Please design the housing of the robot's left wheel arm; we need 200,000 a year. Measure rearward from the motor's axis and outward from its mounting face.

The motor, 24.4 mm across, reaches 35.3 inboard with its encoder. Its face has a 6.4 mm boss, 1.4 high, and M2.5 holes 8.5 above and below the axis. A cap with one pivot closes that end. Gears turn on 2 mm pins at 16.0 and 38.05 rearward and on the wheel's axle at 60.1. Their tip radii are 13.1, 18.0 and 18.0, and they fill 2.0 to 10.0 outward. A cover with the other pivot meets you at 10.4.

The axle's bush is 8 mm outside and 10 long. The hollow wheel leaves a 28 mm radius free round it, down to 8.6 inboard. The wheel loads its axle with 35 N at 9.3 inboard, plus 10 N sideways at 35 radius; a chassis stop bears 20.3 above the axle. A 14 N spring pulls rearward, 27 above the motor's axis and 6.3 outward. Keep dust out.

One moulding has to hold motor, gears and axle in line, so I make it in ABS as a shallow tray with a sleeve on its back. The floor is 1.6 mm thick and the rim 1.5 mm. Round the two large gears the inside radius is 18.8 mm, 0.8 mm clear of the teeth.

The sleeve has a 25.5 mm bore and is 36.2 mm long, enough for motor and encoder. It also carries the load from the inner pivot. A notch in its end, 6 mm wide and 4.5 mm deep, lets the leads out. They leave most of it open, and dust would reach the motor and encoder, so once the cap is on, the notch is filled round the leads with hot-melt glue. Silicone won't do, as its vapour fouls the motor's brushes.

The bush sits in an 11.6 mm boss with small crush ribs, which keep the press fit tight over the moulding's tolerance. At its root the wheel gives 35 × 9.3 + 10 × 35 = 676 N mm, or 5.7 MPa. The floor alone is too weak round the boss, though. As a plate held at the rim (factor 2.5 for this boss and radius) it would see about 2.5 × 676/(18.8 × 1.6²) = 35 MPa, and ABS should stay under some 15 MPa when a load keeps returning. So seven ribs on the floor's back run from the boss out to the rim, 45° apart, 1.2 mm thick at the floor and 7 mm high. One points straight up and none toward the motor, where the wheel would be in the way. All end within 27 mm of the axle, so the hollow wheel leaves room for them. Each takes 676/4 = 169 N mm at most. The draft thins its edge to 1.05 mm, and even at that thickness it sees only 169/(1.05 × 8.6²/6) = 13 MPa.

The spring hooks round a cover screw's boss on a horn, 27 mm up. Even without the cover's support, that boss sees 14 × 4.7/10.7 = 6 MPa. The gear pins stand in blind holes, so no dust enters there.

CAD program (build123d, mm):

```python
"""Left gear case, about the motor's axis: x forward, y up, z inward from the motor's mounting face.

So rearward is -x and outward is -z. It is drawn as the right case, with z outward, and mirrored at the end.
"""

import math
from functools import cache
from build123d import *

THIN = 1.6
DRAFT = 0.6
COVE, THIN_COVE = 1.2, 0.8  # radius in the inside corners of the thicker and the thinner walls
SIDES = (1, -1)  # the two signs, for pairs and opposite directions
BOSS = 6.0
PILOT = 2.3
SMALL_BOSS = 4.8
SMALL_PILOT = 1.75
GRIP = 0.04
CRUSH = 0.12  # height of the ribs that keep a smooth press fit tight through a moulding's tolerance
WHEEL_STAGE_1, WHEEL_STAGE_2 = (0.5, 13, 51), (0.7, 13, 50)
PIN_HOLE = 2.02
PIN_FLOOR = 0.6
THRUST_PAD, END_PLAY = 3.6, 0.15  # at each end of a gear
CASE_DEPTH = 12
LAYER_A = (2.0, 6.2)
MOTOR_SCREW = 8.5
SPOT_FACE = 1.4


def centres(stage):
    return stage[0] * (stage[1] + stage[2]) / 2


GEAR_1_U = -centres(WHEEL_STAGE_1)
GEAR_2_U = GEAR_1_U - centres(WHEEL_STAGE_2)
AXLE_U = GEAR_2_U - centres(WHEEL_STAGE_2)
CASE_R, SLEEVE_R, SLEEVE_BORE, SLEEVE_L, HORN, LEAD_ANGLE = 20.3, 14.3, 25.5, 36.2, 27, 30
STOP_PEG = (-5.6, 20)
CASE_SCREWS = [(-49, 17.8), (-49, -17.8), (0, HORN)]


def polar(r, bearing):
    """A point at this radius, so many degrees clockwise from +y."""
    return r * math.sin(math.radians(bearing)), r * math.cos(math.radians(bearing))


def facing(r, bearing, z=0):
    """A place at this radius and bearing, with its +y pointing outward."""
    return Pos(*polar(r, bearing), z) * Rot(0, 0, -bearing)


def outline(points, r=0):
    face = Face(Wire.make_polygon(points))
    face = face if face.normal_at().Z > 0 else Face(Wire.make_polygon(points[::-1]))
    return face.fillet_2d(r, face.vertices()) if r else face


def rect(x0, x1, y0, y1, r=0):
    return outline([(x0, y0), (x1, y0), (x1, y1), (x0, y1)], r)


def disc(d, at=(0, 0)):
    return Face(Wire.make_circle(d / 2, Plane((at[0], at[1], 0))))


def discs(d, points):
    return [disc(d, point) for point in points]


def hull(*circles):
    """The outline that a band takes round these circles (x, y, r)."""
    ways = [math.radians(a + 0.37) for a in range(360)]
    outer = [max(circles, key=lambda c: c[0] * math.cos(a) + c[1] * math.sin(a) + c[2]) for a in ways]
    ring = [c for c, before in zip(outer, outer[-1:] + outer) if c != before]
    on = lambda c, a: (c[0] + c[2] * math.cos(a), c[1] + c[2] * math.sin(a))
    leave = [math.atan2(b[1] - a[1], b[0] - a[0]) - math.acos((a[2] - b[2]) / math.dist(a[:2], b[:2])) for a, b in zip(ring, ring[1:] + ring)]
    edges = []
    for k, circle in enumerate(ring):
        sweep = (leave[k] - leave[k - 1]) % math.tau
        edges.append(Edge.make_three_point_arc(*(on(circle, leave[k - 1] + sweep * f) for f in (0, 0.5, 1))))
        edges.append(Edge.make_line(on(circle, leave[k]), on(ring[(k + 1) % len(ring)], leave[k])))
    return Face(Wire(edges))


def contour(*points):
    """A closed outline of lines; a pair of points stands for an arc through the first to the second."""
    edges, here = [], points[0]
    for step in (*points[1:], points[0]):
        if isinstance(step[0], tuple):
            edges.append(Edge.make_three_point_arc(here, *step))
        elif step != here:
            edges.append(Edge.make_line(here, step))
        here = step[1] if isinstance(step[0], tuple) else step
    face = Face(Wire(edges))
    return face if face.normal_at().Z > 0 else -face


def flat(shapes):
    return [face for shape in (shapes if isinstance(shapes, (list, tuple)) else [shapes]) for face in shape.faces()]


def prism(face, z0, z1, lean=None, on=Plane.XY):
    """An extrusion that narrows from z0 toward z1 by the draft; up to 3 mm deep it needs none."""
    lean = (DRAFT if abs(z1 - z0) > 3.001 else 0) if lean is None else lean
    solid = Solid.extrude(face.translate((0, 0, z0)), (0, 0, z1 - z0))
    if lean:
        walls = [wall for wall in solid.faces() if abs(wall.normal_at().Z) < 0.01]
        solid = solid.draft(walls, Plane((0, 0, z0), z_dir=(0, 0, z1 - z0)), lean)
    return solid.moved(on.location)


def pad(shapes, z0, z1, lean=None, on=Plane.XY, mode=Mode.ADD):
    add([prism(face, z0, z1, lean, on) for face in flat(shapes)], mode=mode)


def pocket(shapes, z0, z1, lean=None, on=Plane.XY):
    pad(shapes, z0, z1, lean, on, Mode.SUBTRACT)


def corners(solid, inside):
    """A solid's sharp inside corners, or its outside ones."""
    sides = {}
    for face in solid.faces():
        for edge in face.edges():
            sides.setdefault(edge, []).append((face.normal_at(edge @ 0.5), edge % 0.5))
    turns = {edge: pair[0][0].cross(pair[1][0]).dot(pair[0][1]) for edge, pair in sides.items() if len(pair) == 2}
    return [edge for edge, turn in turns.items() if (-turn if inside else turn) > 0.35]


def at_level(edge, z):
    return all(abs((edge @ t).Z - z) < 1e-3 for t in (0, 0.5, 1))


def rounded(solid, mouth, radius=COVE):
    """A body or a room with a radius on all its corners, but for the rim at the level of its mouth."""
    solid = solid.solid()
    return solid.fillet(radius, [edge for edge in corners(solid, True) + corners(solid, False) if not at_level(edge, mouth)])


def cup(face, z0, z1, radius, lean=None):
    """A prism with a radius on all corners but the rim at z0."""
    return rounded(prism(face, z0, z1, lean), z0, radius)


def hollow(shapes, z0, z1, radius=COVE, lean=None):
    """A pocket with a radius in its corners."""
    add([cup(face, z0, z1, radius, lean) for face in flat(shapes)], mode=Mode.SUBTRACT)


def roots(part, z, radius=COVE):
    """Rounds the inside corners where walls stand on the level z."""
    fillet([edge for edge in corners(part.part, True) if at_level(edge, z)], radius)


def lathe(section, on=Plane.XY):
    """A section (radius, height) revolved about the plane's normal."""
    return Solid.revolve(Plane.XZ * section, 360, Axis.Z).moved(Rot(0, 0, 93)).moved(on.location)


def turned(*points, on=Plane.XY, mode=Mode.ADD):
    add(lathe(contour(*points), on), mode=mode)


def bosses(points, z0, z1, d=BOSS, pilot=PILOT, depth=None):
    """Screw bosses that stand from z0 to z1, cored from their free end."""
    way = 1 if z1 > z0 else -1
    pad(discs(d, points), z0, z1)
    pocket(discs(pilot, points), z1, z0 if depth is None else z1 - way * depth)


def crush_rib(height=CRUSH):
    """The section of a rib that points along +y from a face at y = 0."""
    return outline([(-height - 0.4, -0.4), (height + 0.4, -0.4), (0, height)])


def crush_ribs(d, z0, z1, at=(0, 0), bore=True, count=4):
    """Ribs in a bore or on a peg of this diameter; they get lower toward z1."""
    pad([Pos(*at) * facing(d / 2, 360 * k / count) * Rot(0, 0, 180 * bore) * crush_rib() for k in range(count)], z0, z1, DRAFT)


def seat(d, z0, z1, at=(0, 0)):
    """The bore for a bush: two core pins meet in its middle, and each forms 3 mm of it straight and ribbed, behind a lead-in."""
    r, middle = (d - GRIP) / 2, (z0 + z1) / 2
    turned((0, z0), (r + 0.4, z0), (r + 0.01, middle - 2.9), (r, middle), (r + 0.01, middle + 2.9), (r + 0.4, z1), (0, z1), on=Plane((*at, 0)), mode=Mode.SUBTRACT)
    for way in SIDES:
        crush_ribs(2 * r, middle, middle + way * 2.8, at)


def arm_outline(inset):
    head = hull((GEAR_1_U, 0, 15.4 - inset), (1.5, 8, 6 - inset), (1.5, -8, 6 - inset))
    return hull((AXLE_U, 0, CASE_R - inset), (GEAR_2_U, 0, CASE_R - inset)) + head


def horn_outline():
    return hull((-3, 9, 8), (*STOP_PEG, 3.5), (0, HORN, 3.5))


ARM_PINS = [(GEAR_1_U, 0), (GEAR_2_U, 0)]
MOTOR_HOLES = [(0, s * MOTOR_SCREW) for s in SIDES]
SEAM = CASE_DEPTH - THIN


def pin_seats(points):
    """Blind holes for the pins in a gear case, each in a pad on which its gear runs."""
    pad(discs(THRUST_PAD, points), THIN, LAYER_A[0] - END_PLAY)
    pocket(discs(PIN_HOLE, points), LAYER_A[0], PIN_FLOOR)


@cache
def make_right_gear_case():
    with BuildPart() as part:
        pad(arm_outline(0), 0, SEAM)
        pad(horn_outline() + disc(2 * SLEEVE_R), 0, THIN)
        hollow(arm_outline(THIN - 0.1), SEAM, THIN, THIN_COVE)
        bosses(CASE_SCREWS, THIN, SEAM, SMALL_BOSS, SMALL_PILOT)
        pad(rect(-0.7, 0.7, 13.2, HORN - 2), THIN, 4.2)
        # boss for the axle's bush, sleeve round the motor
        pad(disc(11.6, (AXLE_U, 0)), 0, -8.4)
        pad(disc(2 * SLEEVE_R), 0, -SLEEVE_L)
        roots(part, 0, THIN_COVE)
        # ribs from the bush's boss to the rim carry the wheel's load; they stay inside the hollow wheel, so none points toward the motor
        pad([Pos(AXLE_U, 0) * Rot(0, 0, 45 * k) * rect(5, 26.9 if k in (1, 7) else 20, -0.6, 0.6) for k in range(1, 8)], 0, -7)
        hollow(disc(SLEEVE_BORE), -SLEEVE_L, 0, THIN_COVE)
        pocket(Rot(0, 0, 180 - LEAD_ANGLE) * rect(-3, 3, 9, 16), -SLEEVE_L, -SLEEVE_L + 4.5)  # way out for the leads; hot-melt glue fills it round them
        pocket(rect(-1.6, 1.6, 9, 16), -SLEEVE_L, -SLEEVE_L + 2)  # takes the cap's key
        seat(8, -8.4, THIN, (AXLE_U, 0))
        pocket([disc(6.6), *discs(2.8, MOTOR_HOLES)], 0, THIN)
        pocket(discs(5.6, MOTOR_HOLES), SPOT_FACE, THIN)
        pin_seats(ARM_PINS)
    return part.part


piece = make_right_gear_case()
about = Plane.XY

with BuildPart() as part:
    add(piece)
    mirror(about=about, mode=Mode.REPLACE)

result = part.part
```
